This is the front shell of a shielded RJ45 keystone jack: it takes the plug, hooks into the panel and carries two hinged jaws, 1,000,000 a year, indoors. From the middle of its face, the nose is 14.5 x 16.2 mm; the panel's lower edge seats 8.1 below the axis, from 8.2 to 9.9 back. The plug needs an opening of 11.9 x 6.8 with its roof 2.55 above the axis, and stops 8.3 back; its latch enters through a notch 6.3 wide, catches 2.05 back and must hold against a pull of 75 N. A board of 11.8 x 14 has its front 11.2 back and pushes forward with 200 N, half through a carrier that ends 1.2 back; its lower outer pins, at 4.35 to each side and 5.5 below, must stand 1500 V to the shell. The jaws' 1.1 mm hinge bars lie 14.7 back, 8.75 above and below, and each pulls rearward with 100 N. The insert snaps outward through both sides, 12.9 to 13.9 back. Its latch, 9.8 wide, rises behind the upper bar and runs forward over it; two fingers, 1.65 to 4.4 to each side, reach forward under the lower bar and shut its seats. A shield spring stands 9.4 back, with arms forward along both sides of the plug and bonding fingers rearward to the lower jaw.

The part must screen, hook, hinge and stop a plug at once, so I cast it in zinc by the hot-chamber process and plate it with nickel. A core from the rear forms the chamber, 12.8 x 14.2 mm with 0.5 degrees of draft, and leaves side walls of about 0.8 mm. It ends in a shoulder under the board's lower half and, further forward, in the front wall that takes the carrier's push. Slides form the windows, hooks and hinge seats.

The seats open forward and outward at 48 degrees, so the jaws' rearward pull draws the bars in, not out. They are 1.2 mm wide for a 1.1 mm bar.

Two hooks 1.1 mm deep, with a ramp in front, hold the panel's edge; a stop behind it takes a pull on the plug. Around the two outer pins the shoulder is cut back to a 1.4 mm radius, because its straight side would stand only 1.1 mm from their centres. The plug's floor is hollow underneath to keep the walls even.

The part in CadQuery (millimetres):

```python
"""Body."""

from math import cos, radians, sin, tan

import cadquery as cq

WIDTH, LENGTH, HEIGHT = 14.5, 29, 19.5
SIDE, TOP = WIDTH / 2, HEIGHT / 2
DRAFT = 0.5
PLAY = 0.1
EDGE_R = 0.3
FACE_Z, BODY_L = 16.2 / 2, 16.4
GROOVE_Y = 8.2
GROOVE_W = 1.7
HOOK_H = 1.1
STOP_Y = GROOVE_Y + GROOVE_W
HOOK_X, HOOK_Y, HOOK_LAND, STOP_X = (1.2, 4.25), 5.4, 0.9, 2.5  # fixed hooks and stop underneath
SLOPE, SLOPE_Z = 48, 5.7
RIDGE_X, RIDGE_Y, RIDGE_Z = 6.95, (10.75, 11.9), 8.8
LABEL, LABEL_Z, LABEL_DEPTH = (11.9, 4, 0.4), 5.3, 0.2
WINDOW_Y, WINDOW_Z = (12.8, 14.1), (-2.55, 2.15)
PORT_X, PORT_H, ROOF, LEAD_IN = 11.9 / 2, 6.8, 2.55, 0.2
FLOOR = ROOF - PORT_H
NOTCH_X, NOTCH_Z, KEY_X, KEY_Z, KEY_END = 6.3 / 2, ROOF - 8.5, 4 / 2, (-7.7, -7), 2.4
CATCH_Y, PLUG_STOP_Y, PLUG_STOP_Z, SHELF_T = 2.05, (8.3, 9.4), -3.05, 0.8
SPRING_GROOVE_Y, SPRING_GROOVE_Z = 0.8, (-2.35, 0.65)
FRONT_WALL, CHAMBER_X, CHAMBER_Z, SHOULDER_X = 1.2, 6.4, 7.1, 5.45  # room for the insert
SCALLOP_R = 1.4  # round the lands of the lower outer pins, for 1500 V to the shell
PIVOT = (14.7, 8.75)
KNUCKLE_X, KNUCKLE_Y, KNUCKLE_R = (5, 6.4), (14.85, 18.5), 0.6
NECK_R = 0.4
NECK_OFF = 0.35
SEAT_R = 0.6
SEAT_END = 17
BOND_Z = (-4.1, -2.8)
BOARD_Y = 11.2
WALL = 1
FINGER_X = (1.65, 4.4)
IDC_PITCH = 2.9
IDC_Z = 5.5
IDC_XS = [(i - 1.5) * IDC_PITCH for i in range(4)]


def front(y):
    """Sketch plane (x, z) at y; it extrudes toward the face."""
    return cq.Workplane("XZ", origin=(0, y, 0))


def block(*ranges):
    """Box between x, y and z ranges; a single number u reaches from -u to u."""
    ranges = [u if isinstance(u, tuple) else (-u, u) for u in ranges]
    low = tuple(u[0] for u in ranges)
    return cq.Workplane("XY", origin=low).box(*[u[1] - u[0] for u in ranges], centered=False)


def outline(*points, x=0):
    """Closed (y, z) profile at x."""
    return cq.Workplane("YZ", origin=(x, 0, 0)).polyline(points).close()


def drafted(y, end, x, z, taper):
    """Rectangular core from y to end, narrowing by the taper angle on every side."""
    width, height = 2 * x, z[1] - z[0]
    inset = 2 * abs(y - end) * tan(radians(taper))
    return (
        front(y)
        .center(0, sum(z) / 2)
        .rect(width, height)
        .workplane(offset=y - end)
        .rect(width - inset, height - inset)
        .loft()
    )


def slope_y(z):
    return BODY_L - (z - SLOPE_Z) / tan(radians(SLOPE))


body = (
    outline(
        (0, -FACE_Z), (slope_y(FACE_Z), -FACE_Z), (BODY_L, -SLOPE_Z),
        (BODY_L, SLOPE_Z), (slope_y(FACE_Z), FACE_Z), (0, FACE_Z),
    )
    .extrude(SIDE, both=True)
    .edges("|Y or <Y")
    .fillet(EDGE_R)
)

# ridges, and the shelves that carry the hinge seats
ridges = (
    outline((RIDGE_Y[0], FACE_Z), (slope_y(FACE_Z), FACE_Z), (slope_y(RIDGE_Z), RIDGE_Z), (RIDGE_Y[1], RIDGE_Z))
    .extrude(RIDGE_X, both=True)
    .edges("|Y and >Z")
    .chamfer(LEAD_IN)
    .mirror("XY", union=True)
)
body = body.union(ridges).union(block(KNUCKLE_X[1], (RIDGE_Y[1], SEAT_END), RIDGE_Z))

# knuckles: two beside the latch, three beside the fingers
tabs = (
    block(KNUCKLE_X, KNUCKLE_Y, (RIDGE_Z, TOP))
    .edges("|Z and >X and >Y")
    .fillet(KNUCKLE_R)
    .mirror("YZ", union=True)
)
body = body.union(tabs).union(block(KNUCKLE_X[1], (KNUCKLE_Y[0], SEAT_END), (-TOP, -RIDGE_Z)))
fingers = block(
    (FINGER_X[0] - PLAY, FINGER_X[1] + PLAY),
    (PIVOT[0] - WALL, LENGTH),
    (-TOP, -PIVOT[1] + NECK_OFF + NECK_R + PLAY),
).mirror("YZ", union=True)
seats = (
    cq.Workplane("YZ")
    .center(PIVOT[0] + cos(radians(180 - SLOPE)), PIVOT[1] + sin(radians(180 - SLOPE)))
    .slot2D(2 + 2 * SEAT_R, 2 * SEAT_R, 180 - SLOPE)
    .extrude(SIDE, both=True)
    .mirror("XY", union=True)
)
body = body.cut(fingers).cut(seats)

# fixed keystone hooks, and the stop behind the panel
low = -FACE_Z - HOOK_H
hooks = (
    outline(
        (HOOK_Y, -FACE_Z), (GROOVE_Y - HOOK_LAND, low), (GROOVE_Y, low), (GROOVE_Y, -FACE_Z),
        x=HOOK_X[0],
    )
    .extrude(HOOK_X[1] - HOOK_X[0])
    .mirror("YZ", union=True)
)
stop = outline(
    (STOP_Y, -FACE_Z), (STOP_Y, low), (RIDGE_Y[0], low), (RIDGE_Y[1], -RIDGE_Z), (RIDGE_Y[1], -FACE_Z)
).extrude(STOP_X, both=True)
body = body.union(hooks).union(stop)

# label recess and RJ45 opening
label = (
    front(0)
    .center(0, LABEL_Z)
    .rect(LABEL[0], LABEL[1])
    .extrude(-LABEL_DEPTH)
    .edges("|Y")
    .fillet(LABEL[2])
)
key = outline((0, KEY_Z[0]), (KEY_END, KEY_Z[1]), (KEY_END, NOTCH_Z), (0, NOTCH_Z)).extrude(KEY_X, both=True)
body = (
    body.cut(label)
    .cut(block(PORT_X, (0, CATCH_Y), (FLOOR, ROOF)))
    .cut(block(NOTCH_X, (0, CATCH_Y), (NOTCH_Z, FLOOR)))
    .cut(key)
)
# lead-in all round the opening, except under the key
body = body.edges(
    cq.selectors.BoxSelector(
        (-PORT_X - PLAY, -PLAY, KEY_Z[0] + PLAY),
        (PORT_X + PLAY, PLAY, ROOF + PLAY),
    )
).chamfer(LEAD_IN)
body = body.cut(drafted(CATCH_Y, PLUG_STOP_Y[0], PORT_X, (FLOOR, 0), DRAFT))

# cored from the rear: plug room, then insert chamber behind the board's shoulder
for y, end, x, z in (
    (FRONT_WALL, BOARD_Y, PORT_X, (PLUG_STOP_Z, ROOF + WALL)),
    (BOARD_Y, KNUCKLE_Y[1], CHAMBER_X, (-CHAMBER_Z, CHAMBER_Z)),
):
    body = body.cut(drafted(y, end, x, z, -DRAFT))

# carrier pocket, spring grooves, latch channel, hollow under the floor, room for the tails and for the bonding fingers
for end, x, z in (
    (FRONT_WALL, CHAMBER_X, (ROOF, CHAMBER_Z)),
    (SPRING_GROOVE_Y, CHAMBER_X, SPRING_GROOVE_Z),
    (CATCH_Y, NOTCH_X + PLAY, (-CHAMBER_Z, 0)),
    (CATCH_Y, SHOULDER_X, (-CHAMBER_Z, FLOOR - SHELF_T)),
    (PLUG_STOP_Y[1], SHOULDER_X, (-CHAMBER_Z, 0)),
    (PLUG_STOP_Y[1], CHAMBER_X, (BOND_Z[0] - EDGE_R, 0)),
):
    core = drafted(BOARD_Y, end, x, z, DRAFT)
    corners = core.edges().filter(
        lambda e: abs(e.Center().z) > -FLOOR and e.Center().y < BOARD_Y - PLAY
    )
    if corners.size():
        core = corners.fillet(EDGE_R)
    body = body.cut(core)

# the board's shoulder stands back from the lands of the two lower outer pins
scallops = (
    front(BOARD_Y)
    .pushPoints([(IDC_XS[0], -IDC_Z), (IDC_XS[-1], -IDC_Z)])
    .circle(SCALLOP_R)
    .extrude(WALL, taper=4 * DRAFT)
)
body = body.cut(scallops).cut(block(SIDE, WINDOW_Y, WINDOW_Z))

result = body
```
